On a crawler's camera lift, one pin joins three things at the right front corner: the plate that carries the camera, the upper lift link, and the eye of a gas spring. Measure inward from the plate's inner face.

- Plate: 8 mm thick, with a 10 mm hole. The pin must be fixed in it and released from outside.
- Gas spring eye: bare stainless 316, bore 10.1 mm, outside 17 mm, 7 mm wide, from 2 to 9 mm.
- A loose plastic spacer, bore 10.2 mm and 5 mm long, fills the space between eye and link.
- Link bush: polymer, bore 8 mm, from 14.5 to 22 mm. Both link and eye swing about 60 degrees.
- The link pulls with up to 700 N while the spring pushes the opposite way with about 500 N.
- Under sewage for hours at a time, without grease.

200 are needed a year.

A stepped pin under water is a plain lathe job in 303 stainless, which turns well and needs no coating where the link's polymer bush rubs. The spring's eye comes without a bush, though, and stainless swinging on stainless without grease would gall. The spring's designer is therefore asked to ream the eye to 12 mm, which leaves it a wall of 2.5 mm, and to press in a polymer bush, 10 mm inside, 12 mm outside and 7 mm long. The pin's seat is sized to run in it.

Its steps follow the parts it carries. A 9.98 mm spigot fills the plate's hole but is only 7.5 mm long, so that a washer and screw in its M5 thread clamp the plate. A 16 mm collar, 1.7 mm thick, pulls up against the inner face and keeps the spring's eye 0.3 mm clear. Then come 12.6 mm of 9.96 mm diameter for the eye's bush and the spacer, and a 7.96 mm end for the link's bush. The step between them stands 0.2 mm off the bush, so the link swings freely.

Bending is worst at the plate: 700 x 18.3 - 500 x 5.5 = 10 N m. On a 10 mm spigot with a 5 mm thread inside, that is about 110 MPa, which 303 carries.

The model, in FreeCAD:

```python
"""Strut stud."""

import FreeCAD as App
import Part
from FreeCAD import Vector

SCREWS = {5: (0.8, 5.5, 8.5, 4)}
LEAD_IN = 0.5  # chamfer on seats, spigots and shaft ends
LINK_T = 6
UPPER_X = 27.5
STRUT_X = -43.5
STRUT_EYE_T = 7
PLATE_X = 49
PLATE_T = 8
STUD_D = 16
STUD_SPIGOT = 10
PIVOT_D = 8


def bore(shape, z, d, depth):
    return shape.cut(Part.makeCylinder(d / 2, depth, Vector(0, 0, z - depth)))


def tapped(shape, z, m, depth):
    """Blind threads, with the tap drill two pitches deeper."""
    shape = bore(shape, z, m, depth)
    return bore(shape, z, m - SCREWS[m][0], depth + 2 * SCREWS[m][0])


def figure(*corners):
    """A closed outline. A corner (u, v, size) is chamfered by -size."""
    ends = [Vector(c[0], 0, c[1]) for c in corners]
    points = []
    for i, c in enumerate(corners):
        p = ends[i]
        if len(c) == 3:
            for q in (ends[i - 1], ends[(i + 1) % len(ends)]):
                points.append(p + (q - p).normalize() * -c[2])
        else:
            points.append(p)
    return Part.Face(Part.makePolygon(points + points[:1]))


def turned(*corners):
    """Revolves an outline of (radius, length) about Z."""
    return figure(*corners).revolve(Vector(0, 0, 0), Vector(0, 0, 1), 360)


STUD_SHOULDER = UPPER_X + LINK_T + 1.2 - PLATE_X


def stud(*collar):
    """z counts outward from the pivot plate's inner face: the spigot lies at positive z, and all that is inward of the plate at negative z."""
    tip, r, spigot = UPPER_X - 1 - PLATE_X, PIVOT_D / 2 - 0.02, STUD_SPIGOT / 2 - 0.01
    pin = turned((0, tip), (r, tip, -LEAD_IN), (r, STUD_SHOULDER), *collar, (STUD_D / 2, 0, -0.3),
                 (spigot, 0), (spigot, PLATE_T - 0.5, -0.3), (0, PLATE_T - 0.5))
    return tapped(pin, PLATE_T - 0.5, 5, 11)


def make_strut_stud():
    """Carries the upper link's bush and the one in the gas spring's eye, 10 mm inside."""
    seat, collar = STUD_SPIGOT / 2 - 0.02, STRUT_EYE_T / 2 - STRUT_X + 0.3 - PLATE_X
    return stud((seat, STUD_SHOULDER, -0.3), (seat, collar), (STUD_D / 2, collar, -0.3))


result = make_strut_stud()
Part.show(result)
```
